- Each of a robot's six motors needs one at the shaft's rear end: 4,800 a year.
- It carries a slipping brake star, a magnet ring for the encoder and a small bearing that steadies a slow-turning tube.
- Datum: the hub's front face, which rests on a shim.
- Shaft: 15.98 mm, ends at 6.2 mm, with two flats 90° apart for M2 set screws at 1.75 mm.
- Bearing: 12 × 18 × 4 mm, at 6.7 to 10.7 mm.
- Brake pack from 3.5 mm: lining, star, lining, pressure washer, springs, 4.9 mm in all. Linings are 22.2 × 29 mm. The washer must turn with the hub. A 22 mm DIN 471 circlip closes the pack.
- Magnet ring: 22 mm collar, seated at 10.7 mm.
- Keep within 17 mm radius; a brake pin moves outside that.
- Loads: 110 N of spring force, 1 N m, 3,000 rpm.

Everything here is concentric and lightly loaded, and 4,800 a year suits bar turning. Free-cutting steel machines quickly and holds small threads well.

- The flange is 29 mm across, the size of the linings, and 3.5 mm thick. That is room for the two M2 set screws. At slip, 1 N m / 7.75 mm = 130 N drags along the shaft's flats, and friction must hold it. Tightened to 0.2 N m, each screw presses with about 0.2 N m / (0.2 × 2 mm) = 500 N. At a friction of 0.15 their points hold 2 × 500 N × 0.15 = 150 N, and the bore's far wall adds about 100 N.
- The boss is 21.98 mm, so star, washer and magnet ring all slide over it.
- Two flats, 20.6 mm apart, turn the pressure washer with the hub. They start level with the star's rear face, so the star itself still runs on a full circle.
- The circlip groove is 1.3 mm wide and 0.5 mm deep. It lies round the bearing seat and leaves a 1.5 mm wall there, or 1.3 mm at the flats.
- The 18 mm seat is open to the rear. Its 1 mm shoulder sets the bearing 0.5 mm clear of the shaft's end.

CAD program (CadQuery, mm):

```python
"""Rotor hub. Its front face, the brief's datum, lies at z = 0.5, and +z points to the rear."""

import math
import cadquery as cq

CLOSE = 0.02
TUBE_BEARING_RO, TUBE_BEARING_W = 9, 4  # 6701
SHAFT_END_R = 8
HUB_FOOT, HUB_FLANGE_TOP, HUB_TOP, HUB_R, HUB_FLAT = 0.5, 4, 11.2, 11, 10.3
LINING_R, LINING_T, PRESSURE_T, CLUTCH_SPRING_H = 14.5, 0.5, 0.8, 1.6
STAR_T = 1.5
CIRCLIP_T, CIRCLIP_GROOVE_R, CIRCLIP_GROOVE_W = 1.2, 10.5, 1.3  # DIN 471 for 22 mm
STAR_Z = HUB_FLANGE_TOP + LINING_T
STAR_TOP = STAR_Z + STAR_T
PRESSURE_Z = STAR_TOP + LINING_T
CIRCLIP_Z = PRESSURE_Z + PRESSURE_T + CLUTCH_SPRING_H
TUBE_BEARING_Z = HUB_TOP - TUBE_BEARING_W


def chamfered(points):
    """An outline whose corners (a, b, chamfer) are broken by that much."""
    out = []
    for k, p in enumerate(points):
        if len(p) == 2:
            out.append(p)
            continue
        for q in (points[k - 1], points[(k + 1) % len(points)]):
            share = p[2] / math.dist(p[:2], q[:2])
            out.append((p[0] + (q[0] - p[0]) * share, p[1] + (q[1] - p[1]) * share))
    return out


HUB_SCREW_D = 2
HUB_SCREW_ANGLES, HUB_SCREW_Z = (0, 90), (HUB_FOOT + HUB_FLANGE_TOP) / 2
TRACK_SEAT_R, CIRCLIP_GROOVE_TOP = HUB_R - CLOSE / 2, CIRCLIP_Z + CIRCLIP_T
ROTOR_HUB_PROFILE = [(SHAFT_END_R, HUB_FOOT, 0.2), (LINING_R, HUB_FOOT, 0.3), (LINING_R, HUB_FLANGE_TOP), (TRACK_SEAT_R, HUB_FLANGE_TOP), (TRACK_SEAT_R, HUB_TOP, 0.2),
                     (TUBE_BEARING_RO, HUB_TOP, 0.3), (TUBE_BEARING_RO, TUBE_BEARING_Z), (SHAFT_END_R, TUBE_BEARING_Z)]

hub = (
    cq.Workplane("XZ")
    .polyline(chamfered(ROTOR_HUB_PROFILE))
    .close()
    .revolve(360, (0, 0, 0), (0, 1, 0))
    .rotate((0, 0, 0), (0, 0, 1), -90)
)

circlip_groove = (
    cq.Workplane("XY", origin=(0, 0, CIRCLIP_GROOVE_TOP - CIRCLIP_GROOVE_W))
    .circle(HUB_R)
    .circle(CIRCLIP_GROOVE_R)
    .extrude(CIRCLIP_GROOVE_W)
)
hub = hub.cut(circlip_groove)

# two flats drive the pressure washer
flats = (
    cq.Workplane("XY", origin=(0, 0, STAR_TOP))
    .pushPoints([(HUB_FLAT + 1, 0), (-HUB_FLAT - 1, 0)])
    .rect(2, HUB_R)
    .extrude(HUB_TOP)
)
hub = hub.cut(flats)

# radial screw holes through the flange, from the bore outwards
screw_hole = cq.Workplane("YZ", origin=(0, 0, HUB_SCREW_Z)).circle(HUB_SCREW_D / 2).extrude(LINING_R + 1)
for angle in HUB_SCREW_ANGLES:
    hub = hub.cut(screw_hole.rotate((0, 0, 0), (0, 0, 1), angle))

result = hub
```
